A thick glass pane floats in an oven door on four of these guides, one near each corner. That makes 8,000 a year. Distances run inward from the inside of the door's sheet.

At 0 there is a welded M5 x 10 stud with a foot 6.5 across and 1 high. A shoe on the glass has an eye 18.2 long, moulded with draft: its bore is 7.5 at the near face, which rests at 31.3, and 7.1 at the far one. It must be free to move 3 toward the door and 3.5 away from it, and stop firmly at both ends. The inner stop is an M6 flanged lock nut, 9.1 high, set by hand.

A coil spring, 14 outside and 10.8 inside, pushes the shoe inward with 37 N. Fitted, it is 19.3 long and ends at the shoe. The glass hangs on each guide with 9 N. The case's front is at 68.5 and must not be touched. It is warm there, and sometimes damp.

Everything sits on one axis, so it is turned from 14 mm hexagon bar in 303 stainless, which cuts freely and won't rust in damp air.

The first 12 mm stay hexagonal. They take the spanner and are the spring's seat. The M5 thread is 11.5 deep, with a countersink of 8.8 at its mouth that clears the stud's foot, so the hexagon sits flat on the sheet.

Next comes a 10 mm guide inside the spring. It ends at 28.3, exactly 3 short of the resting shoe, and its shoulder is the outer stop, as the eye is only 7.5.

From there it is 6 mm, which gives the eye 0.75 all round at its near face and 0.55 at its far one, so the pane can tilt. M6 thread covers the last 13 of a length of 64. The nut sits from 53 to 62.1, fully engaged, and the end stays 4.5 clear of the case.

The part in CadQuery (millimetres):

```python
"""Pane post. Screws on an M5 stud."""

import math
import cadquery as cq

MOUTH_Y = -14
GASKET_HEAD = 8
DOOR_T = 1.5
DOOR_Y = -70
DOOR_IN = DOOR_Y + DOOR_T
PANE_T = 12.7
PANE_LIFT = 3
PANE_Y = MOUTH_Y - GASKET_HEAD
SHOE_WALL = 2.5
SHOE_Y = PANE_Y - PANE_T - SHOE_WALL
POST_L = 64
POST_BASE = 12
POST_HEX = 14
POST_GUIDE = 10
POST_SINK, POST_TAP_L, POST_DRILL_L = 8.8, 11.5, 14
SPRING_L = SHOE_Y - DOOR_IN - POST_BASE

# (radius, z) down one side of the tapped hole
bore = (
    cq.Workplane("XZ")
    .polyline([
        (0, 0),
        (POST_SINK / 2, 0),  # countersink over the stud's flange
        (2.5, POST_SINK / 2 - 2.5),
        (2.5, POST_TAP_L),
        (4.2 / 2, POST_TAP_L),
        (4.2 / 2, POST_DRILL_L),
        (0, POST_DRILL_L + 0.3 * 4.2),
    ])
    .close()
    .revolve(360, (0, 0), (0, 1))
)

post = (
    cq.Workplane("XY")
    .polygon(6, POST_HEX / math.cos(math.pi / 6))
    .extrude(POST_BASE)
    .faces(">Z").workplane()
    .circle(POST_GUIDE / 2)
    .extrude(SPRING_L - PANE_LIFT)
    .faces(">Z").edges().chamfer(0.3)
    .faces(">Z").workplane()
    .circle(3)
    .extrude(POST_L - (POST_BASE + SPRING_L - PANE_LIFT))
    .faces(">Z").edges().chamfer(0.7)
    .cut(bore)
)

result = post
```
